Four landing feet go on each small quadcopter, so we need 400,000 a year. Each one softens landings and must stay on in flight, yet come off by hand when a motor is changed.

It fits a hard plastic spigot that points straight down. Measured up from the floor (mm):
- Spigot tip at 5.6, diameter 5.0, edge bevelled 0.3. A 2.7 bore runs up its middle.
- The spigot widens slightly, to 5.2 at 14.0, then flares to 5.8 where it meets the motor housing at 14.3.
- A bead stands 0.12 proud around it at 10.5.
- The housing above is 10.9 across.

In a hard landing one foot takes 15 N straight up. Floors are indoor boards, paving and short grass, dry.

The foot must grip without glue and give under load, which calls for rubber. Thermoplastic elastomer can be injection moulded in seconds and stretches enough to strip off the core that forms its bore.

- **Grip:** the bore is 0.3 mm smaller than the spigot, a stretch of about 6%. It copies the bead, which then resists a straight pull. A firm tug still frees it.
- **Cushion:** 5.6 mm of solid rubber lies below the spigot. Its tip bears on a ring 4.4 mm outside and 2.7 mm inside, 9.5 mm², so 15 N presses with 1.6 MPa at most, as the housing takes a share.
- **Outline:** narrow and rounded at the floor, 8.2 mm at the widest ring, where the mould parts. Above that it narrows to 7.6 mm at 13.1 mm and runs on to the housing at 14.3 mm, so the foot seats on the housing as well as on the spigot's tip.
- A shallow flute runs down one side.

The part in FreeCAD (millimetres):

```python
"""Foot."""

import FreeCAD as App
import Part
from FreeCAD import Vector
from math import cos, radians, sin, tan

LEAD_IN = 0.3  # chamfer at holes and pins
FRAME_DRAFT = 0.7
POD_Z = 14.3
SPIGOT_D = 5
SPIGOT_Z = 5.6
BEAD_Z, BEAD_H, BEAD_L = 10.5, 0.12, 1.2  # on the spigot
FOOT = [(1.4, 0), (2.1, 0.7), (3.3, 4.8), (3.9, 8.5), (4.1, 12.3), (3.8, 13.1)]  # radius, height
FOOT_GRIP = 0.3  # its bore is so much smaller than the spigot
FLUTE_W, FLUTE_AT = 2.2, 3.5  # width, and its floor's distance from the axis; cut in the outside, toward the craft's middle


def points(profile):
    return [Vector(r, 0, z) for r, z in profile]


def turned(wire):
    return Part.Face(wire).revolve(Vector(0, 0, 0), Vector(0, 0, 1), 360)


def spigot_side(less=0):
    """Radius and height along the pod's spigot, from its tip over the bead to the pod."""
    at = lambda z, proud=0: (SPIGOT_D / 2 - less + proud + (z - SPIGOT_Z) * tan(radians(FRAME_DRAFT)), z)
    return [at(SPIGOT_Z, -LEAD_IN), at(SPIGOT_Z + 2 * LEAD_IN), at(BEAD_Z - BEAD_L), at(BEAD_Z - 0.3, BEAD_H), at(BEAD_Z, BEAD_H), at(BEAD_Z + BEAD_H), at(POD_Z - LEAD_IN), at(POD_Z, LEAD_IN)]


def foot_room():
    profile = [(0, SPIGOT_Z), *spigot_side(FOOT_GRIP / 2), (0, POD_Z), (0, SPIGOT_Z)]
    return turned(Part.makePolygon(points(profile)))


def make_foot():
    """A boot over the pod's spigot; its flute faces -y."""
    room = foot_room()

    start, end = points(FOOT[:2])
    radius = end.z - start.z
    middle = start + Vector(radius * sin(radians(45)), 0, radius * (1 - cos(radians(45))))
    toe = Part.Arc(start, middle, end)
    side = Part.BSplineCurve()
    side.interpolate(points(FOOT[1:-1]))

    bottom = Part.makePolygon(points([(0, POD_Z), (0, 0), FOOT[0]]))
    top = Part.makePolygon(points([*FOOT[-2:], (FOOT[-1][0], POD_Z), (0, POD_Z)]))
    foot = turned(Part.Wire(bottom.Edges + [toe.toShape(), side.toShape()] + top.Edges))

    flute = Part.makeBox(FLUTE_W, FLUTE_W, POD_Z, Vector(-FLUTE_W / 2, -FLUTE_AT - FLUTE_W, 0))
    return foot.cut(room).cut(flute)


result = make_foot()
Part.show(result)
```
